A rod in a toy's gripping hand links a motor-driven eccentric to the fingers. Take the lower face of its lowest disc as zero. Two plastic discs with 2.92 mm bores fill the length from 0 to 9.4 mm and work the fingers. A plastic cap with a blind 2.42 mm bore, 4.5 mm deep, seats at 31.1 mm, and its top at 37 mm meets the eccentric. Between them the rod slides by 7.5 mm in a plastic guide of 3.2 mm bore, which touches it from 14.4 to 30 mm. A spring pushes the cap up with 8 to 11 N, while the eccentric presses up to 3.8 mm off centre. If a child holds the fingers shut as they open, the motor stalls at 0.16 N·m. Discs and cap must never come off, and are pressed on from above. Below zero, 3.5 mm is free at full stroke, and a 3 mm hole in the dome beyond lets a pin back the rod from below. Expect 60,000 a year, greased and indoors.

The off-centre push and its friction bend the rod. The worst place is its neck under the cap, 2.4 mm across in the grooves of its knurl: 11 N × 3.8 mm + 2.2 N × 5.9 mm = 55 N·mm, or 40 MPa. With the fingers held shut, the stalled motor can put up to 160 N·mm on it, or 118 MPa. Plain low-carbon steel carries that easily and stays smooth in the guide. Upsetting it from wire suits the volume and wastes nothing.

A head of 5 mm, 1 mm thick, sits under the lowest disc. It takes the spring's pull directly and gives a backing pin a face while the other parts are pressed on.

The shank is 3 mm. A knurl of twelve rolled rings from 0.8 to 9.2 mm, 3.1 mm across its crests, grips the discs and ends well before the guide's travel, so the running surface stays plain. The rings slope above and are steep below: a disc slips down over them, and catches when it is pushed up. With the fingers held shut, the motor's push tries to slide the upper disc up the rod, and only the knurl resists. If the parts give by 0.5 mm, the eccentric presses 1.9 mm off centre, and the push can reach 160 N·mm / 1.9 mm = 84 N. A smooth seat would have friction alone: if the plastic relaxes to a pressure of about 10 MPa, 41 mm² of greased seat with a friction of 0.1 bear some 41 N, half of that push. The knurl's hold is still untested: on the first rods the upper disc must bear 100 N without moving, after a week at 60 °C, because the plastic relaxes.

At 31.1 mm the rod steps down to 2.5 mm. The shoulder sets the cap's height, and a second knurl of four such rings, 2.6 mm across, holds it. The end stops 0.2 mm short of the blind bore's floor, so the cap seats on the shoulder. Both ends are chamfered by 0.3 mm.

CAD program (FreeCAD, mm):

```python
"""Claw rod."""

import FreeCAD as App
import Part
from FreeCAD import Vector

shaft_d = 3.0
shaft_end_d = 2.5
rod_length = 37.0
rod_head = (5.0, 1.0)
rod_cap_h = 5.9
rod_cap_grip = 4.5
knurl_pitch, knurl_h = 0.7, 0.05  # crests stand as far above the seat as grooves lie below it


def stepped(*steps):
    """The profile of a headed pin along Z, from (diameter, from, to) of each step; its ends are chamfered."""
    points = [(d / 2, z) for d, *ends in steps for z in ends]
    (r0, z0), (r1, z1) = points[0], points[-1]
    return [(0, z0), (r0 - 0.3, z0), (r0, z0 + 0.3), *points[1:-1], (r1, z1 - 0.3), (r1 - 0.3, z1), (0, z1)]


def knurl(d, low, rings):
    """The profile of rolled rings on a pressed seat; they are steep below, so that a part slips on from above but not off."""
    r, feet = d / 2, [low + k * knurl_pitch for k in range(rings)]
    return [(r, low), *(p for z in feet for p in ((r - knurl_h, z + knurl_h), (r + knurl_h, z + 2 * knurl_h))), (r, low + rings * knurl_pitch)]


cap_seat = rod_length - rod_cap_h
claw_rod_profile = stepped((rod_head[0], -rod_head[1], 0), (shaft_d, 0, cap_seat), (shaft_end_d, cap_seat, cap_seat + rod_cap_grip - 0.2))
# One knurl lies under the discs, above the head, and one under the cap, above the shoulder
profile = [*claw_rod_profile[:5], *knurl(shaft_d, 0.8, 12), *claw_rod_profile[5:7], *knurl(shaft_end_d, cap_seat + 0.8, 4), *claw_rod_profile[7:]]

points = [Vector(r, 0, z) for r, z in profile]
pin = Part.Face(Part.makePolygon(points + points[:1])).revolve(Vector(0, 0, 0), Vector(0, 0, 1), 360)

result = pin
Part.show(result)
```
